A bought 12-pole receptacle has to stand on the flat top of a servo motor, watertight to IP65, and be plugged and unplugged by hand. You design the piece between them. Heights are from the flat.

Below: the flat is 43 mm wide and has an M22 x 1 thread, 6 mm deep. Round it lies an O-ring in a groove from 27.4 to 31.6 mm diameter, which needs a face to press on.

Above: the receptacle has an M20 x 1 thread from 6 mm upward, and below that a smooth 17.94 mm foot down to -1 mm, with an O-ring groove between 0 and 2.1 mm. A thin nut, 25 mm across flats and 3.5 mm high, locks it from above; its top must stay below 17 mm. Twelve soldered wires pass down through the middle. 400 a year.

Every surface here is round, so the boss is turned and threaded from both ends in aluminium 6061-T6, then nickel-plated.

The foot is M22 x 1 and 6 mm long, the full depth of the housing's thread. A 39 mm collar, 4.5 mm high, covers the O-ring groove with 3.4 mm of flat face to spare all round and stays on the 43 mm flat. Above it the boss narrows to 32 mm, still wider than the nut.

The height is 12 mm. That gives the receptacle 6 mm of engaged thread and puts the top of the nut at 15.5 mm. Below the thread, an 18 mm smooth bore takes the receptacle's foot and O-ring, with a 1 mm lead-in so that the ring is not cut as it enters. The bore runs right through for the wires.

The weakest place is the thread relief under the collar: 20.6 mm outside and 18 mm inside leave a 1.3 mm wall.

CAD program (FreeCAD, mm):

```python
"""Connector boss."""

import FreeCAD as App
import Part
from FreeCAD import Vector

EDGE = 0.3
LEAD = 0.5
RAMP = 1.0  # length of an O-ring's lead-in
BOSS_COLLAR_D, BOSS_COLLAR_H, BOSS_D, BOSS_H = 39, 4.5, 32, 12
PORT_THREAD, FINE_PITCH, BOSS_SPIGOT_L, BOSS_NECK_D, THREAD_RELIEF, BOSS_BORE = 22, 1, 6, 20.6, 1.5, 18
BOSS_THREAD_Z = 5.5
SHELL_D = 20


def half_section(outline):
    points = [Vector(d / 2, 0, z) for d, z in outline]
    return Part.Face(Part.makePolygon(points + points[:1]))


def band(inner, outer, z, width):
    """The half section of a plain ring or groove."""
    return half_section([(inner, z), (outer, z), (outer, z + width), (inner, z + width)])


def revolve(section):
    return section.revolve(Vector(0, 0, 0), Vector(0, 0, 1), 360)


BOSS_TOP = [(BOSS_D - 2 * LEAD, BOSS_H), (BOSS_D, BOSS_H - LEAD), (BOSS_D, BOSS_COLLAR_H), (BOSS_COLLAR_D - 2 * LEAD, BOSS_COLLAR_H), (BOSS_COLLAR_D, BOSS_COLLAR_H - LEAD)]
BOSS_FOOT = [(BOSS_NECK_D, -BOSS_SPIGOT_L), (PORT_THREAD, (PORT_THREAD - BOSS_NECK_D) / 2 - BOSS_SPIGOT_L), (PORT_THREAD, 0), (BOSS_COLLAR_D - 2 * EDGE, 0), (BOSS_COLLAR_D, EDGE)]
BOSS_SEAL_Z, SHELL_CORE = BOSS_THREAD_Z - THREAD_RELIEF, SHELL_D - FINE_PITCH

bore = [(SHELL_D, BOSS_H), (SHELL_D, BOSS_SEAL_Z), (SHELL_CORE, BOSS_SEAL_Z), (BOSS_BORE, BOSS_SEAL_Z - RAMP),
        (BOSS_BORE, LEAD - BOSS_SPIGOT_L), (BOSS_BORE + 2 * LEAD, -BOSS_SPIGOT_L)]
boss = revolve(half_section(BOSS_FOOT + BOSS_TOP[::-1] + bore))
boss = boss.cut(revolve(band(BOSS_NECK_D, BOSS_D, -THREAD_RELIEF, THREAD_RELIEF)))
boss = boss.cut(revolve(band(BOSS_BORE, SHELL_D + EDGE, BOSS_SEAL_Z, THREAD_RELIEF)))

result = boss.removeSplitter()
Part.show(result)
```
